Two wheels carry the rear of a toy robot on a common cross axle, which a ratchet lets turn one way only, so each rim must pass its tyre's grip on to the axle. The axle is 4.7 mm over its tips with arms 1.84 mm thick; measured along it from the face of the frame, it ends at 11.7 mm, and the rim needs a little clearance from that face. The bought rubber tyre is 25 mm across and 13.6 mm wide, with a bore of 17.5 mm and a shallow groove round its middle, and one wheel may carry 5.5 N on a dry floor; two rims are needed a year.

The tyre's bore sets the rim at 18 mm, which stretches the rubber by 3%. A ring 0.6 mm high round the middle sits in the tyre's groove and keeps it from walking off sideways. The rim is as wide as the tyre, 13.6 mm.

The hub runs over the full width, with a cross hole all the way through. With 0.2 mm of clearance from the frame, 11.5 mm of axle sits in it. The cross carries the torque of the ratchet, and its grip alone holds the wheel on, so the length is useful.

Between hub and rim a web of 1.8 mm is enough for 5.5 N, and the rim's wall is 1.5 mm. This keeps the wheel light and saves powder.

It is sintered from PA12, and the cross hole is then broached to grip.

The part in OpenSCAD (millimetres):

```openscad
// Large rim, about its middle. z runs outward along the axle, and the face of the frame lies at z = -7.

$fn = 96;

WIDE = 7.4;
HOLE = 4.9;
ARM = 1.84;
GRIP = 0.07;  // a cross hole is this much narrower than the arms of its axle: only friction holds a gear or bush along it
TYRE_WIDE = 13.6;
RIM_D = 18;
RIM_RING = 0.6;
eps = 0.01;

// The section of a cross hole: the sides of its two bars grip the axle, and their flat ends clear its tips.
module cross_gap() {
    square([HOLE - GRIP, ARM - GRIP], center = true);
    square([ARM - GRIP, HOLE - GRIP], center = true);
}

// A round body from its half section, (radius, z).
module turned(points) {
    rotate_extrude() polygon(points);
}

function both_ways(points) = concat(
    points,
    [for (i = [len(points) - 1 : -1 : 0]) if (points[i][1] != 0) [points[i][0], -points[i][1]]]
);

module cross_hole(reach) {
    linear_extrude(height = 2 * reach, center = true) cross_gap();
}

// The ring that keeps the tyre on.
function rim_ring(r) = [[r + RIM_RING, 0], [r + RIM_RING - 0.05, 0.6], [r, 1.4]];

half = TYRE_WIDE / 2;
r = RIM_D / 2;

difference() {
    turned(both_ways(concat(rim_ring(r), [
        [r, half],
        [r - 1.5, half],
        [r - 1.5, 1.6],
        [r - 2.2, 0.9],
        [WIDE / 2 + 0.7, 0.9],
        [WIDE / 2, 1.6],
        [WIDE / 2, half],
        [0, half]
    ])));
    cross_hole(half + eps);
}
```
